This is one C13 outlet of a splitter adapter: the nose that enters a cord plug, with three spring contacts inside. Datum: centre of the nose's front face, earth side up; depths run backwards.

The nose is 22.5 to 23.0 x 15.3 to 15.8 mm, 18 to 19 long, upper corners bevelled 5 mm. Slots 5.0 to 5.5 high x 2.5 to 2.8 wide sit at (±7, -2) and (0, +2).

Each contact has a U channel 4.2 mm wide, from depth 14.5 to 21, reaching 3.8 mm below its axis and 3.6 above. The contact at +7 is upside down. Two leaves run forward to depth 5.4 and must not open beyond about 4.7 mm overall.

A cover, 20.4 x 13.5 x 2.8 mm, presses in behind depth 21. Creepage from live to earth along that joint: over 4 mm. A soft grip, 19 mm high, is moulded round everything behind the nose and must hold against 50 N. Pins reach 70 C. 200,000 a year.

Gauged faces, warm pins and thin walls point to PBT-GF30 V0, injection moulded. The nose tapers from 22.9 x 15.7 mm to 22.6 x 15.4, so its draft stays inside the standard.

The slots are 5.2 x 2.6 mm through a 2 mm front wall, with 0.4 mm lead-ins. Behind each is a chamber 5 mm wide at the back. Draft narrows it to about 4.7 at the leaf tips, where its walls stop an overspread leaf. A seat centres the channel, and the seat's floor stops the contact from following a pulled pin.

Between the chambers, fins 0.9 mm long reach into the cover. They add 1.8 mm to the 2.8 mm between contacts, for over 4 mm of creepage.

Behind the nose, a neck 13.9 mm high and a head 15.7 high key into the grip. The head is also the collar for the cover. Three more cores even out the walls.

The model, in FreeCAD:

```python
"""Contact housing."""

import math

import FreeCAD as App
import Part
from FreeCAD import Vector

DRAFT = 0.5
POLE_PITCH, EARTH_OFFSET = 14, 4
LINE, NEUTRAL, EARTH = (POLE_PITCH / 2, -EARTH_OFFSET / 2), (-POLE_PITCH / 2, -EARTH_OFFSET / 2), (0, EARTH_OFFSET / 2)
POLES = (LINE, NEUTRAL, EARTH)
BETWEEN_POLES = ((POLE_PITCH / 4, 0), (-POLE_PITCH / 4, 0))
RIM_R = 0.4
PIN_W = 4
NOSE = (22.9, 15.7, 5, 2.5, 2)
NOSE_L = 18.5
SLOT_W, SLOT_H, SLOT_LEAD = 2.6, 5.2, 0.4
HOUSING_NECK, HOUSING_NECK_L = (22.5, 13.9, 4.5, 2.5, 2.5), 1.3
HOUSING_HEAD, FLANGE_T, HOUSING_FRONT = (*NOSE[:2], 3.2), 1.2, 2
CHAMBER, CHAMBER_RISE = (5, 6.4, 0.3), 0.5  # its side walls stop a leaf 0.15 past its working travel
SEAT_PLAY = 0.1  # a side, at the mouth of the seat that centres a contact's channel
LOW_CORE, LOW_CORE_Z, HIGH_CORE_D, HIGH_CORE_Y, HIGH_CORE_Z = (5.4, 2.8, 0.8), -4.4, 3, 5.6, 4.2
FIN_T, FIN_W, FIN_L = 0.9, 7.4, 0.9  # between the chambers, for over 4 mm of creepage to earth
COVER = (20.4, 13.5, 1.2)
COVER_T = 2.8
PLAY = 0.05  # between the front of a contact's channel and the floor of its seat
HOUSING_L = FLANGE_T + HOUSING_NECK_L + NOSE_L  # from the cover's seat
STRIP_T, STRIP_R = 0.6, 1.2
CHANNEL_W, CHANNEL_L = 3, 6.5
TANG_PROUD = 0.6
BAR_T = 1
TAIL_TOP = PIN_W / 2 + BAR_T + TANG_PROUD


def outline(corners, x, inset=0):
    """A wire across X through convex corners (y, z, radius), moved inwards by inset."""
    points = [Vector(x, y, z) for y, z, _ in corners]
    spans = []
    for i, (_, _, r) in enumerate(corners):
        p = points[i]
        u = (points[i - 1] - p).normalize()
        v = (points[(i + 1) % len(points)] - p).normalize()
        sine = u.cross(v).Length
        p = p + (u + v) * (inset / sine)
        if r:
            r -= inset
            reach = r * (1 + u.dot(v)) / sine
            middle = p + (u + v) * (r / sine) - (u + v).normalize() * r
            spans.append((p + u * reach, middle, p + v * reach))
        else:
            spans.append((p,))
    edges = []
    for i, span in enumerate(spans):
        edges.append(Part.LineSegment(spans[i - 1][-1], span[0]).toShape())
        if len(span) == 3:
            edges.append(Part.Arc(*span).toShape())
    return Part.Wire(edges)


def prism(corners, x, length):
    """A straight prism from x along X."""
    return Part.Face(outline(corners, x)).extrude(Vector(length, 0, 0))


def drafted(corners, x, length):
    """A prism from x along X that narrows by the draft."""
    inset = abs(length) * math.tan(math.radians(DRAFT))
    return Part.makeLoft([outline(corners, x), outline(corners, x + length, inset)], True, True)


def symmetric(half):
    """The corners on the +y side, from the bottom up, and their mirror image."""
    return half + [(-y, z, r) for y, z, r in reversed(half)]


def rounded_rect(w, h, r):
    """A centred rectangle with rounded corners."""
    return symmetric([(w / 2, -h / 2, r), (w / 2, h / 2, r)])


def keyed(w, h, bevel, r, r_below):
    """The IEC 60320 outline, with two bevelled corners on the earth side."""
    return symmetric([(w / 2, -h / 2, r_below), (w / 2, h / 2 - bevel, r), (w / 2 - bevel, h / 2, r)])


def pole_seats():
    """Line, neutral and earth in the section. The line's contact is turned over."""
    return [
        App.Placement(Vector(0, *LINE), App.Rotation(Vector(1, 0, 0), 180)),
        App.Placement(Vector(0, *NEUTRAL), App.Rotation()),
        App.Placement(Vector(0, *EARTH), App.Rotation()),
    ]


def at_poles(shape, rise=0):
    """A copy of the shape in each pole's seat."""
    copies = []
    for seat in pole_seats():
        copy = shape.copy()
        copy.Placement = seat.multiply(App.Placement(Vector(0, 0, rise), App.Rotation()))
        copies.append(copy)
    return copies


def channel(grow):
    """The inside of the contact's U section about the pin's axis, grown at its sides and base."""
    w, r = CHANNEL_W / 2 + grow, STRIP_R + grow
    return symmetric([(w, -PIN_W / 2 - r, r), (w, TAIL_TOP, 0)])


def front_face(shape):
    """The face furthest along X."""
    return max(shape.Faces, key=lambda f: f.CenterOfMass.x)


def housing_outside():
    """Nose, neck and head, with the cover's seat at x = 0."""
    nose = drafted(keyed(*NOSE), FLANGE_T + HOUSING_NECK_L, NOSE_L)
    nose = nose.makeFillet(RIM_R, front_face(nose).Edges)
    neck = prism(keyed(*HOUSING_NECK), FLANGE_T, HOUSING_NECK_L)
    head = drafted(rounded_rect(*HOUSING_HEAD), FLANGE_T, -FLANGE_T - COVER_T)
    return nose.fuse(neck).fuse(head)


def make_contact_housing():
    core_l = HOUSING_L - HOUSING_FRONT

    collar = prism(rounded_rect(*COVER), 0, -COVER_T)

    # chambers, and cores that even out the walls
    chambers = at_poles(drafted(rounded_rect(*CHAMBER), 0, core_l), CHAMBER_RISE)
    low_core = drafted(rounded_rect(*LOW_CORE), 0, core_l)
    low_core.translate(Vector(0, 0, LOW_CORE_Z))
    high_core_r = HIGH_CORE_D / 2
    high_cores = [
        Part.makeCone(
            high_core_r,
            high_core_r - core_l * math.tan(math.radians(DRAFT)),
            core_l,
            Vector(0, y, HIGH_CORE_Z),
            Vector(1, 0, 0),
        )
        for y in (HIGH_CORE_Y, -HIGH_CORE_Y)
    ]

    # seats, whose floors are the contacts' forward stops
    seats = at_poles(drafted(channel(STRIP_T + SEAT_PLAY), 0, CHANNEL_L + PLAY))

    fins = [
        Part.makeBox(FIN_L, FIN_T, FIN_W, Vector(-FIN_L, y - FIN_T / 2, z - FIN_W / 2))
        for y, z in BETWEEN_POLES
    ]

    # IEC 60320 C13 slots
    slots = [
        Part.makeBox(
            HOUSING_FRONT, SLOT_W, SLOT_H, Vector(core_l, y - SLOT_W / 2, z - SLOT_H / 2)
        )
        for y, z in POLES
    ]

    housing = housing_outside()
    for tool in [collar, *chambers, low_core, *high_cores, *seats]:
        housing = housing.cut(tool)
    for fin in fins:
        housing = housing.fuse(fin)
    for slot in slots:
        housing = housing.cut(slot)
    housing = housing.removeSplitter()

    front = front_face(housing)
    slot_edges = [e for w in front.Wires if not w.isSame(front.OuterWire) for e in w.Edges]
    return housing.makeChamfer(SLOT_LEAD, slot_edges)


result = make_contact_housing()
Part.show(result)
```
